- Closes the window through which a motor's carbon brush is changed, and lets cooling air in. Two per motor, 4,000 a year.
- Datum: middle of the joint between motor housing and cap, on their outer surface; y up, in mm.
- Window in the cap: 41.6 wide, from the joint up to 23.8, corners 1.8.
- Recess in the housing below the joint: 9.6 wide, 2 deep, down to y −7.8, round at its end.
- Pilot hole for a 2.9 tapping screw at y −3.
- Behind the window, on the centre line, is a live brush tag 9 wide. Its screw head comes within 3.4 of the outer surface.
- 230 V, sparks, warm carbon dust; fingers outside.

One screw should open the window, so the cover is a plate with a tab. The plate fills the window with 0.3 mm round its sides and top, and the tab lies in the housing's recess under the screw.

Both are 2 mm thick. That makes the tab flush and leaves 1.4 mm to the live screw head. The middle 10 mm of the plate stays solid, because the tag is behind it. Air comes in on either side through eight slots, each 10.4 × 1.5 mm, too narrow for a finger.

Sparks and heat ask for a flame-retardant grade, so I mould it in glass-filled PA6 rated V0. The edges have 1 degree of draft. The tab's end is cut to a small flat for the gate, so that the stub left there does not touch the recess.

The part in CadQuery (millimetres):

```python
"""Brush cover."""

import cadquery as cq

SIDES = (-1, 1)
DRAFT = 1
MOTOR_H = 102
LID_W, LID_H, LID_SCREW_Z = 41, 23.5, 99  # brush cover
LID_GATE = LID_SCREW_Z - MOTOR_H - 4  # a flat on the tab's end keeps the gate's vestige off the housing
LID_T = 2


def oblong(u0, u1, v0, v1, r):
    return (
        cq.Sketch()
        .push([((u0 + u1) / 2, (v0 + v1) / 2)])
        .rect(u1 - u0, v1 - v0)
        .reset()
        .vertices()
        .fillet(r)
    )


LID_SLOTS = [(x * 10.3, 6.5 + 3.7 * k) for x in SIDES for k in range(4)]

plate = (
    cq.Workplane("XY")
    .placeSketch(oblong(-LID_W / 2, LID_W / 2, 0.2, LID_H, 1.5))
    .extrude(LID_T, taper=DRAFT)
)
tab = (
    cq.Workplane("XY")
    .placeSketch(oblong(-4.5, 4.5, LID_SCREW_Z - MOTOR_H - 4.5, 6, 4.4))
    .extrude(LID_T, taper=DRAFT)
)
slots = cq.Workplane("XY").pushPoints(LID_SLOTS).rect(10.4, 1.5).extrude(LID_T, taper=DRAFT)
screw_hole = cq.Workplane("XY").center(0, LID_SCREW_Z - MOTOR_H).circle(3.2 / 2).extrude(LID_T)

# drawn upwards, then turned over so that the draft narrows towards -z
cover = plate.union(tab).cut(slots).cut(screw_hole).mirror("XY")

gate = (
    cq.Workplane("XY", origin=(0, LID_GATE - 1, -LID_T))
    .rect(10, 2)
    .extrude(LID_T, taper=DRAFT)
)

result = cover.cut(gate)
```
